- Holds one end of a gantry's guide shaft above the deck, and below it the bearings of a belt pulley. One stands at the front and one at the rear; 400 a year.
- Datum: the guide shaft's axis in plan, heights from the deck's top.
- Guide shaft: 12 mm, level, 55 high. It must be held without play, yet come out for service.
- Pulley shaft: 8 mm, square to the guide shaft, 38 high. It runs in two flanged bearings of 16 mm outside diameter, flange 18 × 1.1. Their outer ends lie 14 to each side of the guide shaft's axis.
- Belt: pulls up to 210 N along the guide shaft's direction, 22 outward of its axis.
- The post must return to the same place on the deck after removal.

Two crossing bores have to keep their places to each other, so I mill the post from a block of 6061 and anodise it.

The body is 28 mm wide, which puts both bearing ends where they belong. One 16 mm bore runs right through for both bearings, so they line up, and shallow recesses take their flanges. Between this bore and the shaft's, 3 mm of metal remains.

Above the shaft a 1 mm slit runs to the top at 69 mm. Two M3 screws across it close the clamp, and the slit is cut last. The belt's 210 N at 38 mm makes 8 N·m at the foot. Over half the 25 mm depth that is 640 N, shared by two M6 screws from below. A step 11 mm wide on the inner side gives room to set these screws 19 mm apart. Two 4 mm dowels bring the post back to its place.

CAD program (OpenSCAD, mm):

```openscad
// Left post.

$fn = 96;
eps = 0.01;

PITCH = 1;        // M6
CLEARANCE = 3.4;  // M3
LEAD_IN = 0.4;
PRESS = 0.02;
BEARING_PRESS = 0.01;
DECK_Z = 175;
SHAFT_D = 12;
Y_SHAFT_Z = 230;
Y_DRIVE_Z = 213;
POST_W = 28;
POST_T = 25;
POST_H = 69;
POST_STEP = 11;
POST_STEP_H = 23;
POST_STEP_R = 5.5;
POST_SCREWS_X = [-15, 4];
POST_CLAMPS_Y = [-6.5, 6.5];
POST_CLAMP_Z = 65;
POST_DOWELS = [[-21, 8], [10, -8]];
FLANGE_D = 18.6;
FLANGE_DEPTH = 1.1;
BEARING_D = 16;

// Rotations that point +z out of the metal.
DOWN = [180, 0, 0];
LEFT = [0, -90, 0];
RIGHT = [0, 90, 0];
FRONT = [90, 0, 0];
BACK = [-90, 0, 0];

// A place on a face; way points out of the metal.
module at(place, way) {
    translate(place) rotate(way) children();
}

module drill(d, depth) {
    translate([0, 0, -depth]) cylinder(d = d, h = depth + eps);
}

module lead_in(d) {
    translate([0, 0, -2 * LEAD_IN])
        cylinder(r1 = d / 2 - LEAD_IN, r2 = d / 2 + LEAD_IN + eps, h = 2 * LEAD_IN + eps);
}

// A reamed or bored fit with its lead-in.
module seat(d, depth) {
    drill(d, depth);
    lead_in(d);
}

// A blind thread; its core hole goes two pitches further.
module tap(size, depth) {
    drill(size, depth);
    drill(size - PITCH, depth + 2 * PITCH);
}

module outline(w) {
    offset(r = -POST_STEP_R) offset(delta = POST_STEP_R)
        polygon([
            [-w - POST_STEP, 0],
            [w, 0],
            [w, POST_H],
            [-w, POST_H],
            [-w, POST_STEP_H],
            [-w - POST_STEP, POST_STEP_H]
        ]);
}

// A slit clamp for the Y shaft over one bore for two flanged F688 bearings; +x is the outer side.
module y_post() {
    w = POST_W / 2;
    t = POST_T / 2;
    shaft_z = Y_SHAFT_Z - DECK_Z;
    drive_z = Y_DRIVE_Z - DECK_Z;

    difference() {
        rotate([90, 0, 0]) linear_extrude(POST_T, center = true) outline(w);

        // shaft bore and its slit
        at([0, -t, shaft_z], FRONT) seat(SHAFT_D, POST_T + eps);
        at([0, t, shaft_z], BACK) lead_in(SHAFT_D);
        translate([-0.5, -t - eps, shaft_z])
            cube([1, POST_T + 2 * eps, POST_H - shaft_z + eps]);

        // room for the flanges
        at([w, 0, drive_z], RIGHT) seat(FLANGE_D, FLANGE_DEPTH);
        difference() {
            at([-w, 0, drive_z], LEFT) seat(FLANGE_D, FLANGE_DEPTH);
            // the lead-in stops at the wall plane, behind the top of the step's fillet
            translate([-w - 1, -t, 0])
                cube([1, POST_T, POST_STEP_H + POST_STEP_R - eps]);
        }

        // bearing bore
        at([w - FLANGE_DEPTH, 0, drive_z], RIGHT)
            seat(BEARING_D - BEARING_PRESS, POST_W - 2 * FLANGE_DEPTH + eps);
        at([-w + FLANGE_DEPTH, 0, drive_z], LEFT)
            lead_in(BEARING_D - BEARING_PRESS);

        // clamp screws
        for (y = POST_CLAMPS_Y)
            at([-w, y, POST_CLAMP_Z], LEFT) {
                drill(3, POST_W + eps);
                drill(CLEARANCE, w);
                drill(6, 3.2);
            }

        // screws and dowels from below
        for (x = POST_SCREWS_X)
            at([x, 0, 0], DOWN) tap(6, 14);
        for (p = POST_DOWELS)
            at([p[0], p[1], 0], DOWN) seat(4 - PRESS, 7);
    }
}

y_post();
```
